Design the closed cover for a robot arm's pivot bearing. It also holds the bearing's outer ring in place and so keeps the preload.

- Datum: the housing's machined outer face, flat to at least 148 mm across.
- The housing's bore is 110 mm. The outer ring of a 32014 taper roller bearing lies in it with its back 5 mm below the face. An adjusting ring, about 0.5 mm thick and chosen at assembly, lies on that back. Both are open inside 90 mm.
- The shaft turns with its end 5 mm below the face and must not be touched.
- Three M10 threads, 20 mm deep, on a 128 mm circle.
- Axial push from the bearing: up to 36 kN, at the elbow, where the arm's push rod loads the bearing across its axis with up to 100 kN.
- Grease must reach the rollers, at about 42 mm radius, without taking the cover off. Brick dust must stay out.
- 180 a year.

One turned S235 disc covers, centres and clamps. It is 148 mm across and 14 mm thick, with a 109.95 mm spigot that enters the bore with 0.05 mm of play.

The spigot stands 4.5 mm deep. With the 0.5 mm ring it just reaches the bearing's back at 5 mm, and a thicker or thinner ring sets the preload. Inside 102 mm the cap is recessed to 1 mm above the housing's face, so the shaft's end has 6 mm of air.

The three screws share 36 kN, or 12 kN each. An M10 screw of class 8.8, tightened to 48 N m, clamps with about 27 kN, so the cap stays on its face. Their holes are 11 mm.

An M6 thread for a grease nipple goes through the floor at 42 mm radius, straight over the rollers. All diameters are turned, and only the holes need the mill.

The part in CadQuery (millimetres):

```python
"""Pivot cap."""

import math
import cadquery as cq

PLAY = 0.05  # of spigots
CLEAR = {3: 3.4, 4: 4.5, 5: 5.5, 6: 6.6, 8: 9, 10: 11, 12: 13.5, 16: 17.5, 20: 22}
BIG_TAPER_OD = 110  # 32014
PIVOT_CAP, PIVOT_CAP_SCREWS, PIVOT_SPIGOT = (148, 14), 64, 5
SHIM = 0.5  # under each pivot cap; its thickness is chosen at assembly to set the preload


def polar(r, angle):
    return r * math.cos(math.radians(angle)), r * math.sin(math.radians(angle))


def pivot_cap_profile(inside):
    r, thick, spigot = PIVOT_CAP[0] / 2, PIVOT_CAP[1], (BIG_TAPER_OD - PLAY) / 2
    end = SHIM - PIVOT_SPIGOT
    return [(51, end), (spigot - 0.5, end), (spigot, end + 0.5), (spigot, 0), (r, 0), (r, thick - 1.5), (r - 1.5, thick), *inside, (51, 1)]


PIVOT_CAP_PROFILE = pivot_cap_profile([(0, PIVOT_CAP[1]), (0, 1)])
GREASE_AT = polar(42, -45)


def make_pivot_cap():
    return (
        cq.Workplane("XZ")
        .polyline(PIVOT_CAP_PROFILE)
        .close()
        .revolve(360, (0, 0), (0, 1))
        .faces(">Z")
        .workplane(origin=(0, 0, PIVOT_CAP[1]))
        .polarArray(PIVOT_CAP_SCREWS, 15, 360, 3)
        .hole(CLEAR[10])
        .faces(">Z")
        .workplane(origin=(0, 0, PIVOT_CAP[1]))
        .pushPoints([GREASE_AT])
        .hole(6)
    )


result = make_pivot_cap()
```
